- Turns a wafer chuck by ±5° while the chuck rises and sinks 10.2 mm.
- Datum: the bearing's axis and underside, z = 0; x points to the pinion.
- Bearing: 6808, outer ring Ø52 × 7, bonded in.
- Pinion: module 0.5, 20 teeth, 70 from the axis, z = 3 to 8. Torque at the chuck 1.5 N m, peak 2.5.
- The chuck's upright Ø6 dowel stands at x = −48 and passes right through. Two Ø10 × 4 rollers flank it, centred at x = −48, y = ±8, z = 12.5. Each sits on an eccentric pin (Ø5 shank, 0.3 throw, roller from 1.5 above its seat).
- Spring post, M3: x = −68.
- Three Ø3 wafer pins: radius 32, at −45, 75 and 195°.
- A home sensor looks up at (−61.5, −12), z = 3.1, and must see an edge at 0°.
- Free height: −1 to 23, but round the pinion, beyond radius 38, only from 3.2 up: its motor's plate and screw heads lie below. 100 a year.

±5° needs only a sector, so I mill one plate with a hub, a toothed sector on one side and a tail on the other. Brass cuts cleanly and runs well against a steel pinion.

The centre distance fixes the teeth: 2 × 70 / 0.5 − 20 = 260 for a full circle, a ratio of 13:1. The sector spans 15 pitches, or 20.8°, which covers the 10° of travel with room at both ends. So few teeth are wire-cut from the bore as datum. At the peak they carry 2.5 / 0.065 = 38 N.

The 72 mm hub leaves 10 mm of wall round the 52.03 mm bore, enough to hold the three wafer pins. The 0.03 mm is for the bonding compound.

The dowel passes a 7 mm hole in the tail. Behind it a lug 6 mm thick and 10 mm high carries both eccentric pins, 0.3 mm below the rollers' centres. The tail is 24 mm wide, so its edge at y = −12 crosses the sensor at 0°, with a gap of 0.4 mm.

The part in FreeCAD (millimetres):

```python
"""Theta gear. A sector on a thin bearing; a lug on its tail carries the two rollers that flank the chuck's dowel."""

import math
import FreeCAD as App
import Part
from FreeCAD import Vector

UP = Vector(0, 0, 1)
LEFT = Vector(-1, 0, 0)
SIDES = (-1, 1)


def span(size, middle=0):
    return (middle - size / 2, middle + size / 2)


def polar(radius, angle, z=0):
    return Vector(radius * math.cos(math.radians(angle)), radius * math.sin(math.radians(angle)), z)


GLUE_PLAY = 0.05
BOND_PLAY = 0.03
GEAR_MODULE, SECTOR_TEETH, PINION_TEETH, SECTOR_T, BACKLASH = 0.5, 260, 20, 3.5, 0.03
GEAR_CENTRES = GEAR_MODULE * (SECTOR_TEETH + PINION_TEETH) / 2
GEAR_BEARING = (40, 52, 7)
THETA_MOTOR_ANGLE = 135
DOWEL_R = 48
DOWEL_D = 6
THETA_ROLLER, ECCENTRIC = (3, 10, 4), 0.3  # 623
ROLLER_YS, ROLLER_Z = span(DOWEL_D + THETA_ROLLER[1]), 12.5  # their axes point at the stage's middle, so that they roll along the rising dowel
ECCENTRIC_D = 5
ECCENTRIC_SHOULDER = (4.6, 1.5)
GEAR_LUG_R, GEAR_LUG_T, GEAR_LUG_TOP = DOWEL_R + THETA_ROLLER[2] / 2 + ECCENTRIC_SHOULDER[1], 6, 17
ECCENTRIC_HOLES = [Vector(-GEAR_LUG_R, y, ROLLER_Z - ECCENTRIC) for y in ROLLER_YS]
SECTOR_CUT, GEAR_HUB, GEAR_TAIL = 15, 72, (72, 24)
GEAR_POST_R = 68
POST_D = 3
WAFER_PIN_D = 3
WAFER_PINS = [polar(32, a - THETA_MOTOR_ANGLE) for a in (90, 210, 330)]


def block(xs, ys, zs):
    """A box between limits."""
    return Part.makeBox(xs[1] - xs[0], ys[1] - ys[0], zs[1] - zs[0], Vector(xs[0], ys[0], zs[0]))


def bosses(d, points, way, length):
    return [Part.makeCylinder(d / 2, length, p, way) for p in points]


def disc(d, z0, z1):
    return Part.makeCylinder(d / 2, z1 - z0, Vector(0, 0, z0))


def prism(outline, z0, z1):
    face = Part.Face(Part.makePolygon([Vector(p.x, p.y, z0) for p in outline + outline[:1]]))
    return face.extrude(Vector(0, 0, z1 - z0))


def gear_teeth(teeth, numbers):
    """The outline of involute teeth (20 degrees); tooth 0 points along x."""
    pitch = GEAR_MODULE * teeth / 2
    base = pitch * math.cos(math.radians(20))

    def unrolled(r):
        a = math.acos(min(base / r, 1))
        return math.tan(a) - a

    radii = [pitch + GEAR_MODULE * k for k in (-1.25, -0.6, -0.3, 0, 0.35, 0.7, 1)]
    flank = [(r, math.degrees((math.pi * GEAR_MODULE - BACKLASH) / (4 * pitch) + unrolled(pitch) - unrolled(r))) for r in radii]
    return [polar(r, 360 * n / teeth + s * a) for n in numbers for s in SIDES for r, a in flank[::-s]]


def theta_gear_blank(z0, z1):
    """Sector, hub and tail, before the teeth are cut. One edge of the tail lies over the home sensor at theta 0."""
    tip, half = GEAR_MODULE * (SECTOR_TEETH / 2 + 1), 180 * SECTOR_CUT / SECTOR_TEETH
    # the sector stands proud of the tooth tips
    sector = prism([Vector(0, 18, 0), Vector(0, -18, 0), polar(tip - 3, -half), polar(tip + 3, -half),
                    polar(tip + 3, half), polar(tip - 3, half)], z0, z1)
    tail = block((-GEAR_TAIL[0], 0), span(GEAR_TAIL[1]), (z0, z1))
    blank = disc(GEAR_HUB, z0, z1).multiFuse([sector, tail]).removeSplitter()

    def upright(shape):
        return [e for e in shape.Edges if e.BoundBox.ZLength > (z1 - z0) / 2]

    blank = blank.makeFillet(3.5, [e for e in upright(blank) if abs(e.CenterOfMass.x) < GEAR_HUB / 2])
    return blank.makeFillet(1.5, [e for e in upright(blank) if e.CenterOfMass.x < -GEAR_TAIL[0] + 0.01])


high, last = GEAR_BEARING[2], SECTOR_CUT // 2 + 1
gear = theta_gear_blank(high - SECTOR_T, high)
gaps = [Vector(2 * GEAR_CENTRES, -20, 0), *gear_teeth(SECTOR_TEETH, range(-last, last + 1)), Vector(2 * GEAR_CENTRES, 20, 0)][::-1]
gear = gear.cut(prism(gaps, 0, high))
gear = gear.fuse(disc(GEAR_HUB, 0, high)).removeSplitter()
gear = gear.cut(disc(GEAR_BEARING[1] + BOND_PLAY, 0, high))
gear = gear.cut(bosses(DOWEL_D + 1, [Vector(-DOWEL_R, 0, 0)], UP, high))
lug = block((-GEAR_LUG_R - GEAR_LUG_T, -GEAR_LUG_R), span(GEAR_TAIL[1]), (high, GEAR_LUG_TOP))
gear = gear.fuse(lug).removeSplitter()
gear = gear.cut(bosses(ECCENTRIC_D, ECCENTRIC_HOLES, LEFT, GEAR_LUG_T))
gear = gear.cut(bosses(POST_D, [Vector(-GEAR_POST_R, 0, 0)], UP, high))
gear = gear.cut(bosses(WAFER_PIN_D + 2 * GLUE_PLAY, WAFER_PINS, UP, high))

result = gear.removeSplitter()
Part.show(result)
```
